Under each rear motor of a spraying drone a spray head of about 0.2 kg hangs on this part, 2,000 a year, wet with pesticide in use. Measured down from its top end, it sits in a plastic socket from 0 to 32 mm, whose bore widens from 16.1 mm at the tube's end to 16.7 mm at the mouth, crossed by an M3 bolt at 25 mm, and its lower end sits in a like socket from 183 to 200 mm, crossed by a parallel M3 bolt at 190 mm. The head's centre of mass lies about 190 mm below the upper socket's mouth; it is shaken at up to 2 g, and by a two-bladed rotor that turns 32 times a second in hover with an empty tank, 43 with a full one and 61 at full thrust, which the part should not answer.

Strength is no issue: 0.2 kg at 2 g makes 4 N, or about 0.4 N m at the socket's mouth and 2 MPa. The rotor's shaking sets the size.

The sockets want 16 mm outside, so I take stock tube in 6063-T6 and choose the wall and the length. The upper socket is loose at its mouth, so it holds the tube only at the top end and at the bolt. The two blades beat on the head twice a turn, 64 to 122 times a second, and the stalk has to stay above that. With the head where the brief has it, the tube is 200 mm long and the bolt 197 mm above the head's centre of mass. A 1.5 mm wall then holds the head with 44 N/mm, and √(44,000 / 0.2) / 2π gives 75 Hz, which the blades meet at about 37 turns a second, in hover as the tank empties. Even a solid rod would reach only 99 Hz.

So the tube is 120 mm long, with its lower hole at 110 mm, which lifts the head by 80 mm and leaves 117 mm from the upper bolt to its centre of mass. With the 1.5 mm wall that gives 193 N/mm and 156 Hz, a good quarter above 122. A 1 mm wall would leave only 134 Hz, a tenth above. The lower socket now holds the tube from 103 to 120 mm; I ask the head's designer to hang the head, otherwise unchanged, those 80 mm higher, and to shorten its hose and lead to suit. The plastic sockets will soften the real thing somewhat, so this has to be tested.

The rest is simple. The tube is sawn to 120 mm and cross-drilled 3.4 mm at both bolts, parallel to each other, so that the head hangs square to the arm. Tumbling takes off the burrs, and anodising keeps the spray from the metal.

The part in CadQuery (millimetres):

```python
"""Stalk. It hangs along -Z; z = 0 is the arm's axis, 46 mm above the tube's top end."""

import cadquery as cq

CLEAR = {3: 3.4, 4: 4.5, 5: 5.5, 6: 6.6}
STALK_D = 16
STALK_WALL = 1.5
STALK_TOP = -46
STALK_END = -166  # short, so that it stays above the beat of the rotor's two blades
MOUNT_BOLT_Z, LID_BOLT_Z = -71, -156

stalk = (
    cq.Workplane("XY", origin=(0, 0, STALK_END))
    .circle(STALK_D / 2)
    .circle(STALK_D / 2 - STALK_WALL)
    .extrude(STALK_TOP - STALK_END)
)
bolts = (
    cq.Workplane("XZ")
    .pushPoints([(0, MOUNT_BOLT_Z), (0, LID_BOLT_Z)])
    .circle(CLEAR[3] / 2)
    .extrude(STALK_D, both=True)
)

result = stalk.cut(bolts)
```
